A robot vacuum cleaner charges through two contact faces on its belly, and this part is one of them: a sprung dock contact wipes it at every docking, landing within 6 mm of its middle fore and aft and 8 mm sideways, and passes 0.6 A at 19 V. It lies on a seat 22 mm long fore and aft and 27 mm wide, set 0.5 mm up into the flat belly, where the plastic floor is 2.5 mm thick; measured from the seat's middle, two slots go through the floor at 10.5 mm to either side, each 5.6 mm fore and aft by 1.2 mm, and a lead is soldered on from inside. Floors may be damp, and 200,000 are needed a year.

The face has to catch the contact over ±6 by ±8 mm, so it is 16 by 21 mm with 1 mm corners. Brass C260, 0.4 mm thick, conducts well, bends sharply without cracking and takes solder. Nickel plating keeps the wiped face from tarnishing.

A progressive die suits 200,000 a year. Two tabs, 5 mm wide, bend up within the plate's own outline and pass through the slots. Their last 2.5 mm is folded inwards over the floor, which clamps the plate without screws or glue and gives the lead a place to be soldered. Notches 6.2 mm wide leave 0.6 mm beside each tab, so the bend doesn't tear into the face. At the face, the inside bend radius equals the sheet's thickness. With the plate on its seat, the contact face lies 0.1 mm higher than the flat belly.

The part in CadQuery (millimetres):

```python
"""Charging plate as fitted; its tabs' ends stay straight until they are through the slots.

The origin is the middle of the contact face, x runs fore and aft, z points up into the robot, and the seat lies at z = 0.4.
"""

import cadquery as cq

FLOOR_T = 3  # the belly's plastic floor, before the seat is set into it
BELLY = 10
PLATE_L = 16
PLATE_W = 21
PLATE_T = 0.4
PLATE_SUNK, PLATE_TAB, PLATE_TAB_Y = 0.5, 5, 10.1
PLATE_FOLD = 2.5  # the tabs' ends, folded over the chassis floor

FLOOR = BELLY + FLOOR_T

t, y, top = PLATE_T, PLATE_TAB_Y, FLOOR - BELLY - PLATE_SUNK + PLATE_T

plate = (
    cq.Workplane("XY")
    .box(PLATE_L, PLATE_W, t, centered=(True, True, False))
    .edges("|Z")
    .fillet(1)
    .faces(">Z")
    .workplane(origin=(0, 0, t))
    .pushPoints([(0, y - t + 1), (0, -(y - t + 1))])
    .rect(PLATE_TAB + 2 * 0.6, 2)
    .cutThruAll()
)

tab = (
    cq.Workplane("YZ")
    .moveTo(y - t, 0)
    .threePointArc((y + 0.414 * t, 0.586 * t), (y + t, 2 * t))
    .lineTo(y + t, top + t)
    .lineTo(y - PLATE_FOLD, top + t)
    .lineTo(y - PLATE_FOLD, top)
    .lineTo(y, top)
    .lineTo(y, 2 * t)
    .threePointArc((y - 0.293 * t, 1.293 * t), (y - t, t))
    .close()
    .extrude(PLATE_TAB / 2, both=True)
)

result = plate.union(tab).union(tab.mirror("XZ"))
```
